Close the open ends of the drone's two frame rails, so that spray, mud and wasps stay out. Four per aircraft, 12,000 a year, and I want one part for both rails.

The rail is a box, 30 × 80 mm outside with 2 mm corner radii. Its cavity is 25 × 66 mm, centred, except that the outboard wall has two ribs standing 5 mm into it, each 10 mm tall and centred 24 mm above and below the middle. The right rail is the mirror image of the left.

At the tail two bolt sleeves cross the cavity, 20 mm above and below the middle, their near sides 9 mm in from the end. The ends are sawn, with ordinary length and burr scatter. The plug must stay in under vibration and hosing, and come out by hand.

A soft plug can follow a cavity with ribs and forgive a sawn edge, so this is pressed in EPDM, which stands weather and fertiliser.

The shank copies the cavity with its two notches, 0.3 mm oversize all round. That squeeze holds it without glue. It reaches 8 mm in, which stops 1 mm short of the bolt sleeves at the tail. A slight taper helps it start.

A solid shank would be too stiff to press in, so a pocket from the inner end leaves walls of about 4 mm on three sides, which can give. The pocket stops at the cap, which stays closed.

The cap is 3 mm thick and covers the rail's whole 30 × 80 end, sharp edges included. The notches lie equally far above and below the middle, so half a turn makes the plug fit the other rail.

The model, in FreeCAD:

```python
"""Rail plug."""

import math
import FreeCAD as App
import Part
from FreeCAD import Vector

Z = Vector(0, 0, 1)
RAIL_W = 30
RAIL_H = 80
RAIL_WEB, RAIL_FLANGE, STRIP_T, STRIP_Z = 2.5, 7, 7.5, 24  # the extrusions are thickened in strips for their screws


def inset(corners, wall):
    """The corners (x, y, radius) of a counterclockwise outline, moved inward by wall."""
    spots = [Vector(x, y, 0) for x, y, r in corners]
    moved = []
    for i, (x, y, radius) in enumerate(corners):
        before = (spots[i] - spots[i - 1]).normalize()
        after = (spots[(i + 1) % len(spots)] - spots[i]).normalize()
        spot = spots[i] + Z.cross(before + after) * (wall / (1 + before.dot(after)))
        moved.append((spot.x, spot.y, radius - math.copysign(1, before.cross(after).z) * wall))
    return moved


def outline(corners, z):
    """A polygon at height z; the third number rounds each corner."""
    spots = [Vector(x, y, z) for x, y, r in corners]
    bends = []
    for i, spot in enumerate(spots):
        radius = corners[i][2]
        back = (spots[i - 1] - spot).normalize()
        ahead = (spots[(i + 1) % len(spots)] - spot).normalize()
        half = back.getAngle(ahead) / 2
        bends.append([
            spot + back * (radius / math.tan(half)),
            spot + (back + ahead).normalize() * (radius / math.sin(half) - radius),
            spot + ahead * (radius / math.tan(half)),
        ])
    edges = []
    for last, bend in zip(bends, bends[1:] + bends[:1]):
        edges += [Part.LineSegment(last[-1], bend[0]).toShape(), Part.Arc(*bend).toShape()]
    return Part.Wire(edges)


def tapered(corners, z, height, draft):
    """An outline drawn up from z (down, if height is negative) with draft."""
    end = inset(corners, abs(height) * math.tan(math.radians(draft)))
    return Part.makeLoft([outline(corners, z), outline(end, z + height)], True, True)


def box(x0, x1, y0, y1, radius):
    """The corners of a rectangle."""
    return [(x, y, radius) for x, y in ((x0, y0), (x1, y0), (x1, y1), (x0, y1))]


def rail_bore():
    web, strip, top = RAIL_W / 2 - RAIL_WEB, RAIL_W / 2 - STRIP_T, RAIL_H / 2 - RAIL_FLANGE
    upper = [(web, STRIP_Z - 5, 1), (strip, STRIP_Z - 5, 1), (strip, STRIP_Z + 5, 1), (web, STRIP_Z + 5, 1), (web, top, 1.5), (-web, top, 1.5)]
    return [*upper, *[(x, -z, r) for x, z, r in reversed(upper)]]


plug = tapered(box(-RAIL_W / 2, RAIL_W / 2, -RAIL_H / 2, RAIL_H / 2, 2), 0, 3, 2)
plug = plug.fuse(tapered(inset(rail_bore(), -0.3), 0, -8, 0.6)).removeSplitter()
plug = plug.cut(tapered(box(-9, 4, -29.5, 29.5, 2), -8, 8, 2)).removeSplitter()

result = plug
Part.show(result)
```
